Under her skirt, a seated android needs firm, rounded hips at the back and sides. Measured from the seat's surface on the axis of her supporting pole, the cover may reach 172 mm to each side and 128 mm back at a height of 58 mm, and 142 and 108 mm at 154 mm. It starts at the seat, meets a lap cover 30 mm ahead of the axis, and must stay below 165 mm, where the moving waist swings. It is held only by a steel plate, whose straight rear edge is 100 mm behind the axis and has M4 threads 62 mm to each side, 6 mm above the seat. Hoses rise inside, up to 109 mm behind the axis. It carries the skirt and the touch of a hand. Five a year.

The only fixings are two screws at the very bottom, so the cover has to stand up from them by its own stiffness.

I print it in PA12 with a 2 mm wall. A laminate would need a mould for five pieces a year, and could not have the ribs in one piece with the wall. A web 6 mm thick rises from each screw over the full height and bears on the plate's edge. Three level ribs, 4 mm high, run round the inside. They reach 12 mm in from the outer face, which keeps them clear of the hoses, though at the back the lowest one clears by only about 1 mm. The hoses can shift as the waist turns, so between the webs that rib must be cut back to reach only 8 mm in, which leaves them about 5 mm.

The outside lies 3 mm within the permitted form, to leave room for cloth. The screws sit in wells with 3 mm floors, driven from behind. The lower edge is 0.5 mm above the seat, and the top ends at 153 mm, below the swinging waist.

The part in CadQuery (millimetres):

```python
"""Hip shell, about the pole's axis: +Y points back, and z counts from the floor, 412 mm under the seat's surface."""

import math
import cadquery as cq

SEAT_Z = 412


def sin(a):
    return math.sin(math.radians(a))


def cos(a):
    return math.cos(math.radians(a))


CLEAR, HEAD_D = 4.5, 7


def row_at(rows, x):
    """The row at x, on curves that pass through the given rows and never overshoot them."""
    k = min(max(sum(r[0] <= x for r in rows) - 1, 0), len(rows) - 2)
    h = rows[k + 1][0] - rows[k][0]
    t = min(max((x - rows[k][0]) / h, 0), 1)

    def slope(j, i):
        p, q = ((rows[n + 1][i] - rows[n][i]) / (rows[n + 1][0] - rows[n][0]) for n in (max(j - 1, 0), min(j, len(rows) - 2)))
        return 2 * p * q / (p + q) if p * q > 0 else 0

    return [
        (1 + 2 * t) * (1 - t) ** 2 * rows[k][i]
        + t * (1 - t) ** 2 * h * slope(k, i)
        + t * t * (3 - 2 * t) * rows[k + 1][i]
        + t * t * (t - 1) * h * slope(k + 1, i)
        for i in range(1, len(rows[0]))
    ]


def steps(start, n, end):
    """Values from start to end, in n equal steps."""
    return [start + (end - start) * k / n for k in range(n)] + [end]


def around(n):
    """Angles all round, from the back over the right side to the front and on, with n steps to a side."""
    half = steps(0, n, 180)
    return [-a for a in half[:0:-1]] + half[:-1]


def oval(a, wide, front, back, n, z):
    """The point of a section at angle a from the front. n: 2 is an ellipse, 3 is fuller."""
    middle = (front + back) / 2
    r = (abs(sin(a)) ** n + abs(cos(a)) ** n) ** (-1 / n)
    return cq.Vector(wide * r * sin(a), middle - r * cos(a) * (middle - front if cos(a) > 0 else back - middle), z)


def hoop(ring):
    edge = cq.Edge.makeSpline(ring, periodic=True, parameters=list(range(len(ring) + 1)))
    return cq.Wire.assembleEdges([edge])


def lofted(rings, ruled=False):
    """A solid through rings; the first and the last are flat. Hollows that no one sees are ruled from ring to ring."""
    return cq.Workplane(obj=cq.Solid.makeLoft([hoop(r) for r in rings], ruled))


def rings_of(rows, heights, angles, less=0):
    """Level rings through rows of (z, half width, front, back, n), less a wall."""
    out = []
    for z in heights:
        (wide, front, back, n), below, above = (row_at(rows, z + dz) for dz in (0, -1, 1))
        wall = [less * min(math.hypot(1, (b - a) / 2), 3.5) for a, b in zip(below[:3], above)]
        out.append([oval(a, wide - wall[0], front + wall[1], back - wall[2], n, z) for a in angles])
    return out


SHELL = 2
PELVIS_Z, PELVIS_T = 422, 8
PELVIS_REAR, HIP_SCREW_X = 100, 62
WELL_FLOOR = 3
HIP_RIB = 12
RIB_T = 4

HIP_ROWS = [
    (405, 162, -135, 124, 2.6),
    (470, 172, -135, 128, 2.6),
    (520, 166, -125, 124, 2.5),
    (566, 142, -112, 108, 2.4),
    (586, 130, -105, 100, 2.4),
]


def at_screws(y, d, depth):
    """Cylinders along +Y from y, on the axes of the two screws."""
    z = PELVIS_Z - PELVIS_T / 2
    return (
        cq.Workplane("XZ", origin=(0, y, 0))
        .pushPoints([(HIP_SCREW_X, z), (-HIP_SCREW_X, z)])
        .circle(d / 2)
        .extrude(-depth)
    )


def make_hip_shell():
    """With a rib up from each screw, and three level ribs."""
    lining = 3
    bottom, top = HIP_ROWS[0][0], HIP_ROWS[-1][0]
    outer = lofted(rings_of(HIP_ROWS, steps(bottom, 9, top), around(10), lining))
    inner = lofted(rings_of(HIP_ROWS, steps(bottom - 1, 9, top + 1), around(10), lining + SHELL), ruled=True)

    part = (
        cq.Workplane("YZ", origin=(HIP_SCREW_X - 3, 0, 0))
        .polyline([(PELVIS_REAR, SEAT_Z), (140, SEAT_Z), (140, 565), (92, 565), (PELVIS_REAR, 500)])
        .close()
        .extrude(6)
        .mirror("YZ", union=True)
    )
    for z in (PELVIS_Z + 1, 490, 556):
        ring = rings_of(HIP_ROWS, [z], around(14), lining + HIP_RIB)[0]
        opening = cq.Solid.extrudeLinear(hoop(ring), [], cq.Vector(0, 0, RIB_T))
        part = part.union(cq.Workplane("XY", origin=(0, 85, z)).rect(400, 230).extrude(RIB_T).cut(cq.Workplane(obj=opening)))

    # A shell between two forms, inside a region, with sunk screws.
    region = cq.Workplane("XY").box(400, 230, 565 - SEAT_Z - 0.5, centered=False).translate((-200, -30, SEAT_Z + 0.5))
    return (
        part.union(at_screws(PELVIS_REAR, HEAD_D + 4.5, 200))
        .intersect(outer)
        .union(outer.cut(inner))
        .intersect(region)
        .cut(at_screws(PELVIS_REAR, CLEAR, WELL_FLOOR))
        .cut(at_screws(PELVIS_REAR + WELL_FLOOR, HEAD_D + 1.5, 200))
    )


result = make_hip_shell()
```
